- Lower deck of a tethered six-rotor drone; a second deck lies 50 mm above. 100 a year.
- Datum: aircraft centre, x right as seen from the front, y to the tail, mm.
- Six arm sockets on top, origins (±175, 0) and (±135, ±180), the latter heading outward 63° off x. Each: M3 at 12 and 30 inboard, ±15.5 across; 3 mm dowels at 30 inboard, ±8.5.
- Four leg blocks below at (±101, ±98): three M4 on a 17.4 circle, one toward the centre.
- Tether post below at (0, -14): 7.8 spigot, four M4 on a 26 circle at 45°.
- M3 points: hull (±58, -192/-148), (±66, 160); heat sink (±58, 12/112); spacers (±44, -62), (±54, 61); modem (±20, -88); switch (±20, -188); battery tray (±53, 82/182); boards (±50, -46/42), (±60, -95/-49).
- Earth terminals below, on pressed-in M3 studs, at (92, -70), (44, -4).
- Loads: 19 N m per arm, 150 N at the post.

Most units bolt to this plate, so hole positions matter more than form. A flat blank, laser-cut from 2 mm 6061-T6, gives nearly all of them without a tool.

With the decks 50 mm apart, an arm's 19 N m becomes 380 N in the plane of the plate. Each arm has a lobe 44 mm wide. At the row with two screws and two dowels, 31 x 2 mm is left, which makes about 6 MPa.

Screws pass through 3.4 and 4.5 mm holes. The tray and the boards have 4.2 mm holes for pressed-in nuts and standoffs, so nobody has to hold a nut inside the frame. The dowels, not the screws, set each arm's heading; their 3.05 mm holes are reamed in one jig after cutting.

Nineteen windows between the load paths save weight and let cables through. The plate is anodised against the weather, but the lands for the earth terminals, on its underside, are masked, because the coating insulates.

The part in build123d (millimetres):

```python
"""Lower plate."""

import math
from build123d import *

SIDE_ROOT, END_ROOT, END_HEADING = 175, (135, 180), 63
SOCKET_HOLES = [(x, y) for x in (-12, -30) for y in (-15.5, 15.5)]
SOCKET_DOWELS = [(-30, -8.5), (-30, 8.5)]
DOWEL_FIT = 3.05
PLATE_T = 2
FRAME_LOW = 342
PLATE_UNDER = FRAME_LOW - PLATE_T
LOBE_END, LOBE_HALF, CLINCH_HOLE = -8, 22, 4.2
SPACERS = [(side * x, y) for x, y in ((44, -62), (54, 61)) for side in (-1, 1)]  # between the two decks; the parachute's eye bolts screw into their upper ends
EARTH_STUDS = [(92, -70), (44, -4)]
POST_Y = -14
POST_PCD = 26
POST_PILOT = 7.8
LEG_ROOT = (110, 107, 314)
LEG_LEAN = 26
BLOCK_PCD = 17.4
BLOCK_TOP = (PLATE_UNDER - LEG_ROOT[2]) / math.cos(math.radians(LEG_LEAN))
HULL_SCREWS = [(-66, 160), (66, 160)]
BOX_LUGS = [(x, y) for y in (-192, -148) for x in (58, -58)]
FLOOR_SCREWS = BOX_LUGS + HULL_SCREWS
SINK_Y = 62
SINK_POSTS = [(x, y) for x in (-58, 58) for y in (-50, 50)]
HUB_BOARD_Y = -2
HUB_BOARD_HOLES = (100, 88)
INLET_BOARD_Y = -72
INLET_BOARD_HOLES = (120, 46)
BATTERY_Y = 127
TRAY_SCREWS = [(x, y) for x in (-53, 53) for y in (-45, 55)]
MODEM_Y = -88
NETWORK_Y = -188
UNIT_HOLE = 20


def polar(radius, angle):
    return radius * math.cos(math.radians(angle)), radius * math.sin(math.radians(angle))


def circle_points(diameter, count, start=0):
    return [polar(diameter / 2, start + 360 * k / count) for k in range(count)]


def corners(size):
    return [(x * size[0] / 2, y * size[1] / 2) for x in (-1, 1) for y in (-1, 1)]


def both_sides(points):
    """A closed outline from its right half."""
    return [*points, *[(-x, y) for x, y in reversed(points) if x]]


def spot(place, x=0, y=0, z=0):
    return tuple((place * Pos(x, y, z)).position)


ARM_PLANS = [Pos(x, y) * Rot(0, 0, heading) for x, y, heading in (
    (END_ROOT[0], -END_ROOT[1], -END_HEADING), (SIDE_ROOT, 0, 0), (*END_ROOT, END_HEADING),
    (-END_ROOT[0], END_ROOT[1], 180 - END_HEADING), (-SIDE_ROOT, 0, 180), (-END_ROOT[0], -END_ROOT[1], 180 + END_HEADING))]
LEGS = [Pos(x * LEG_ROOT[0], y * LEG_ROOT[1], LEG_ROOT[2]) * Rot(0, 0, math.degrees(math.atan2(y, x))) * Rot(0, -LEG_LEAN, 0) for x, y in ((1, -1), (1, 1), (-1, 1), (-1, -1))]
BLOCK_FACE, BLOCK_HOLES = Pos(0, 0, BLOCK_TOP) * Rot(0, LEG_LEAN, 0), circle_points(BLOCK_PCD, 3, 180)
PLATE_SOCKET_HOLES = [spot(plan, x, y)[:2] for plan in ARM_PLANS for x, y in SOCKET_HOLES]
PLATE_DOWEL_HOLES = [spot(plan, x, y)[:2] for plan in ARM_PLANS for x, y in SOCKET_DOWELS]
PLATE_BLOCK_HOLES = [spot(leg * BLOCK_FACE, x, y)[:2] for leg in LEGS for x, y in BLOCK_HOLES]


def plate_sketch(nose, tail, inner_half, windows, holes):
    lobe = [spot(ARM_PLANS[0], x, y)[:2] for x, y in ((-46, -LOBE_HALF), (LOBE_END, -inner_half), (LOBE_END, LOBE_HALF), (-60, LOBE_HALF))]
    quarter = [*lobe, (120, -88), (108, -72), (108, -38), (124, -LOBE_HALF), (SIDE_ROOT + LOBE_END, -LOBE_HALF)]
    with BuildSketch() as plate:
        Polygon(*both_sides([*nose, *quarter, *[(x, -y) for x, y in reversed(quarter)], *tail]), align=None)
        fillet(plate.vertices(), 3)
        for x, y, width, length in windows:
            with Locations(list({(x, y), (-x, y)})):
                RectangleRounded(width, length, 6, mode=Mode.SUBTRACT)
        for diameter, points in holes:
            with Locations(points):
                Circle(diameter / 2, mode=Mode.SUBTRACT)
    return plate.sketch


def about(y, points):
    return [(px, py + y) for px, py in points]


UNIT_HOLES = [(-UNIT_HOLE, 0), (UNIT_HOLE, 0)]
PLATE_NUTS = about(BATTERY_Y, TRAY_SCREWS)
PLATE_STANDOFFS = about(HUB_BOARD_Y, corners(HUB_BOARD_HOLES)) + about(INLET_BOARD_Y, corners(INLET_BOARD_HOLES))
POST_HOLES = circle_points(POST_PCD, 4, 45)

windows = [(83, -36, 32, 40), (83, 36, 32, 40), (0, -140, 96, 50), (0, 92, 86, 68), (0, 161, 86, 48), (0, 29, 80, 34), (0, -58, 76, 34), (82, 134, 26, 26), (84, -128, 20, 18),
           (0, -95, 28, 26), (37, -95, 22, 26), (0, -187, 28, 30), (37, -187, 22, 30)]
small = PLATE_SOCKET_HOLES + SPACERS + FLOOR_SCREWS + about(SINK_Y, SINK_POSTS) + about(MODEM_Y, UNIT_HOLES) + about(NETWORK_Y, UNIT_HOLES)
holes = [(3.4, small), (4.5, PLATE_BLOCK_HOLES + about(POST_Y, POST_HOLES)), (CLINCH_HOLE, PLATE_NUTS + PLATE_STANDOFFS), (POST_PILOT + 0.2, [(0, POST_Y)]),
         (3, EARTH_STUDS), (DOWEL_FIT, PLATE_DOWEL_HOLES)]
with BuildPart() as plate:
    extrude(plate_sketch([(64, -209), (68, -172)], [(74, 170), (60, 193)], LOBE_HALF, windows, holes), amount=PLATE_T, dir=(0, 0, 1))

result = plate.part
```
